- Job: pump cylinder of a small spray head, hanging in a bottle neck of at least 13 mm bore. Heights are from its lower end.
- Below: grips a 3.2 mm dip tube.
- Inlet valve: 3 mm ball, centre at 13.3 when shut, lifting 0.8 and kept captive.
- Return spring, 4 mm outside, stands at 16.
- Piston: lips suit a bore of 9.0 at 28.2, growing to 9.2 at 39.2. It must land at 28.2. Its top reaches 38.0.
- Valve head, 7 mm across: stopped at 27.6, with up to 100 N.
- Air must enter the bottle from above the piston, below the bottle seal.
- Bottle seal reaches from 39.2 to 40.7; a collar with a 17.7 mm hole presses down at 42.0 with 400 N.
- Frame: 12.8 mm band hooks on at 44.2 and pulls up with 80 N. Its 2.1 mm notches, front and rear, stop rotation.
- Seal ring, 12.7 mm across, presses on top at 45.6.
- Liquid: water, alcohol, 6 bar.
- 5 million a year.

The inside decides the shape. Its main steps narrow downward, so one long core can form the bore and leave upward. The material is injection-moulded PP, which resists the liquids and lets small undercuts strip.

The bore tapers from 9.2 to 9.0 mm and ends on a shelf where the piston lands. Below it, six ribs about 1 mm thick stop the valve head at 27.6. They share about 6.2 mm², so 100 N gives 16 MPa. The ball rests on a 90° cone, and nibs on three ribs leave a 2.7 mm opening that it snaps through.

The barrel is 11.2 mm across and clears the neck by 0.9 mm a side. Its wall is about 0.95 mm: 0.6 MPa × 4.5 / 0.95 = 2.8 MPa. A 1 mm vent at 38.6 stays just above the piston.

A 1.3 mm flange takes the collar. Above it a 13.8 mm bead on a 12.7 mm neck holds the frame, and two 2 mm keys fit its notches.

CAD program (CadQuery, mm):

```python
"""Housing."""

import math
import cadquery as cq

WALL = 1.2
PLAY = 0.2  # between moulded pieces that move
RIM_Z = 24
GASKET_Z = RIM_Z + 15.2
GASKET_T = 1.5
TAIL_R, TAIL_TOP_R, TAIL_H, WELL_R = 2.6, 2.95, 21.8, 2.15
SOCKET_R, SOCKET_H, INLET_R = 1.5, 8, 0.8  # grips a 3.2 mm dip tube, which the filler cuts to suit the bottle
BALL_D, BALL_Z, BALL_LIFT, NIB_R, SPRING_Z = 3, 13.3, 0.8, 1.35, 16
THROAT_Z = BALL_Z - BALL_D / math.sqrt(2) + INLET_R  # foot of the ball's 90 degree seat
BORE_R, BORE_Z, BORE_H, BORE_DRAFT, BARREL_R, SUMP_R, STOP_RIBS = 4.5, 28.2, 11, 0.1, 5.6, 3.9, 6
FLANGE_Z, FLANGE_R, FLANGE_T = GASKET_Z + GASKET_T, 10.9, 1.3
NECK_R, NECK_Z, BEAD_R, BEAD_Z, BAND_R, KEY_W, KEY_H = 6.35, 45.6, 6.9, 44.2, 8.3, 2, 1.1
VENT_D, VENT_Z = 1, 38.6
STROKE = 4.2
PRIME = 0.4
TRAVEL = STROKE + PRIME
SEAT_Z = 33.2
HEAD_T = 1


def section(*points):
    """A closed profile in the XZ plane through (r, z) points."""
    return cq.Workplane("XZ").polyline(points).close()


flange_top, seat_top, stop_z = FLANGE_Z + FLANGE_T, THROAT_Z + WELL_R - INLET_R, SEAT_Z - HEAD_T - TRAVEL
nib_z, rib_r = BALL_Z + BALL_LIFT + math.sqrt(BALL_D ** 2 / 4 - NIB_R ** 2), (BALL_D + PLAY) / 2

# ribs that stop the poppet and keep the spring upright
stop_ribs = (
    cq.Workplane("XY", origin=(0, 0, TAIL_H))
    .polarArray(SUMP_R, 0, 360, STOP_RIBS)
    .rect(SUMP_R, 1.1)
    .extrude(stop_z - TAIL_H, taper=0.6)
    .intersect(section(
        (WELL_R + 0.07, TAIL_H + 0.4), (SUMP_R + 0.2, TAIL_H + 2.6), (SUMP_R + 0.2, stop_z), (WELL_R + 0.3, stop_z),
        (WELL_R + 0.13, stop_z - 0.4)).revolve(360, (0, 0, 0), (0, 1, 0)))
)

housing = section(
    (SOCKET_R + 0.25, 0), (TAIL_R, 0), (TAIL_TOP_R, TAIL_H), (BARREL_R - 0.5, TAIL_H + 2.6), (BARREL_R - 0.15, BORE_Z - 1),
    (BARREL_R, FLANGE_Z), (FLANGE_R, FLANGE_Z), (FLANGE_R, flange_top), (NECK_R, flange_top), (NECK_R, BEAD_Z),
    (BEAD_R, BEAD_Z), (BEAD_R, BEAD_Z + 0.3), (NECK_R, BEAD_Z + 1), (NECK_R - 0.25, NECK_Z), (NECK_R - 0.9, NECK_Z),
    (NECK_R - WALL, flange_top + 0.5), (BORE_R + 0.2, FLANGE_Z), (BORE_R + BORE_DRAFT, BORE_Z + BORE_H), (BORE_R, BORE_Z),
    (SUMP_R, BORE_Z), (SUMP_R - 0.05, TAIL_H + 2.8), (WELL_R + 0.06, TAIL_H + 0.6), (WELL_R - 0.05, seat_top - 0.05), (INLET_R, THROAT_Z),
    (SOCKET_R - 0.25, THROAT_Z - 0.8), (SOCKET_R - 0.2, SOCKET_H), (SOCKET_R, SOCKET_H), (SOCKET_R + 0.07, 0.6),
).revolve(360, (0, 0, 0), (0, 1, 0)).union(stop_ribs)

# ribs that guide the ball, cage it with their nibs, and carry the spring
rib = section(
    (rib_r, seat_top - 0.7), (WELL_R + 0.2, seat_top - 0.7), (WELL_R + 0.2, SPRING_Z), (NIB_R + 0.05, SPRING_Z),
    (NIB_R, nib_z), (rib_r, nib_z - 0.6),
).extrude(0.5, both=True)
for angle in (0, 120, 240):
    housing = housing.union(rib.rotate((0, 0, 0), (0, 0, 1), angle))

# keys that keep the frame from turning
key_l = BAND_R - NECK_R + 0.5
keys = (
    cq.Workplane("XY", origin=(0, 0, flange_top))
    .polarArray(BAND_R - key_l / 2, 0, 360, 2)
    .box(key_l, KEY_W, KEY_H, centered=(True, True, False))
)
vent = cq.Workplane("XZ", origin=(0, 0, VENT_Z)).circle(VENT_D / 2).extrude(-NECK_R)

result = housing.union(keys).cut(vent)
```
